Design the flat side leg of a camera drone's landing gear, 800 a year. Coordinates are distance from the craft's centreline, then height over the floor, in mm.

At the bottom a 10 mm skid tube runs through at (231, 8), in a rubber grommet that needs a 12.7 mm hole and is 15.9 mm across. Only rubber should touch the ground. Five 6 mm rods, tapped M3, butt against the inner side or clamp a block there: (49.5, 334), (49.5, 274), (163, 200), (197, 143) and (222, 73). A bracket bolts over the outer face at the first two. Its battery opening reaches 43.5 from the centreline, so stay outside that. The hub's underside is at 354.

A hard landing pushes up with 40 N at the skid. A camera hangs between the legs, so curve away from it. Weight matters.

The push of 40 N acts 181 mm outside the root screws, so the moment grows upward and the leg grows with it: 18 mm wide at the eye, about 23 mm at the lowest rod, 73 mm at the root. Two arcs bound it and keep the space inside open. A long slot lightens the root, leaving a limb above and below to work as a couple.

In its own plane the leg is lightly stressed; sideways buckling governs thickness. I rout it from 4 mm phenolic laminate. Between the lowest rods, 74 mm apart, that should stand about 1.5 kN if the gear doesn't sway. The stretch above, up to 176 mm beside the slot, also takes bending and must be tested.

The skid's axis is only 8 mm up, so a closed eye would have less than 1.7 mm between the 12.7 mm hole and the floor. I cut the eye off 2.5 mm above it. That opens the hole, and the mouth is kept to 8 mm, too narrow for the 10 mm skid to escape.

The part in CadQuery (millimetres):

```python
"""Leg. Lies flat: its y is the height over the floor."""

import cadquery as cq

LEG_SHEET = 4  # as stiff and as heavy in phenolic as 3 mm of G10
M3_CLEAR = 3.4
CAP_D = 16
SKID_X, SKID_Z = 231, CAP_D / 2
EYE_R = 9
EYE_CLEAR, EYE_MOUTH = 2.5, 8  # the eye ends this far over the floor, in a mouth too narrow for the skid; on landing only rubber touches
GROMMET_HOLE = 12.7
ROD_X, UPPER_ROD_Z, LOWER_ROD_Z = 49.5, 334, 274
RUNGS = ((163, 200), (197, 143), (222, 73))
RODS = ((ROD_X, UPPER_ROD_Z), (ROD_X, LOWER_ROD_Z), *RUNGS)
ROOT_X, ROOT_TOP, ROOT_BOTTOM = 43.5, 340, 267
LEG_BACK = ((SKID_X + EYE_R, SKID_Z), (192, 190), (51.5, ROOT_TOP))
LEG_BELLY = ((52.5, ROOT_BOTTOM), (168, 161), (SKID_X - EYE_R, SKID_Z))
LEG_SLOT_TOP = ((57, 312), (94, 283), (127, 248.5))
LEG_SLOT_BOTTOM = ((122, 243.5), (93, 266), (57, 288))
LEG_CORNER = 3

leg = (
    cq.Workplane("XY")
    .moveTo(*LEG_BACK[0])
    .threePointArc(*LEG_BACK[1:])
    .lineTo(ROOT_X, ROOT_TOP)
    .lineTo(ROOT_X, ROOT_BOTTOM)
    .lineTo(*LEG_BELLY[0])
    .threePointArc(*LEG_BELLY[1:])
    .threePointArc((SKID_X, SKID_Z - EYE_R), LEG_BACK[0])
    .close()
    .extrude(LEG_SHEET)
    .edges("|Z and <X")
    .fillet(LEG_CORNER)
)

leg = (
    leg.faces(">Z")
    .workplane(origin=(0, 0, 0))
    .pushPoints([(SKID_X, EYE_CLEAR - EYE_R / 2)])
    .rect(2 * EYE_R, EYE_R)
    .cutThruAll()
    .edges("|Z and <Y")
    .fillet(LEG_CORNER - 1)
    .pushPoints([(SKID_X, SKID_Z)])
    .hole(GROMMET_HOLE)
    .pushPoints([(SKID_X, SKID_Z - EYE_R / 2)])
    .rect(EYE_MOUTH, EYE_R)
    .cutThruAll()
)

slot = (
    cq.Workplane("XY")
    .moveTo(*LEG_SLOT_TOP[0])
    .threePointArc(*LEG_SLOT_TOP[1:])
    .tangentArcPoint(LEG_SLOT_BOTTOM[0], relative=False)
    .threePointArc(*LEG_SLOT_BOTTOM[1:])
    .close()
    .extrude(LEG_SHEET)
    .edges("|Z and <X")
    .fillet(LEG_CORNER - 1)
)

result = (
    leg.cut(slot)
    .faces(">Z")
    .workplane(origin=(0, 0, 0))
    .pushPoints(RODS)
    .hole(M3_CLEAR)
)
```
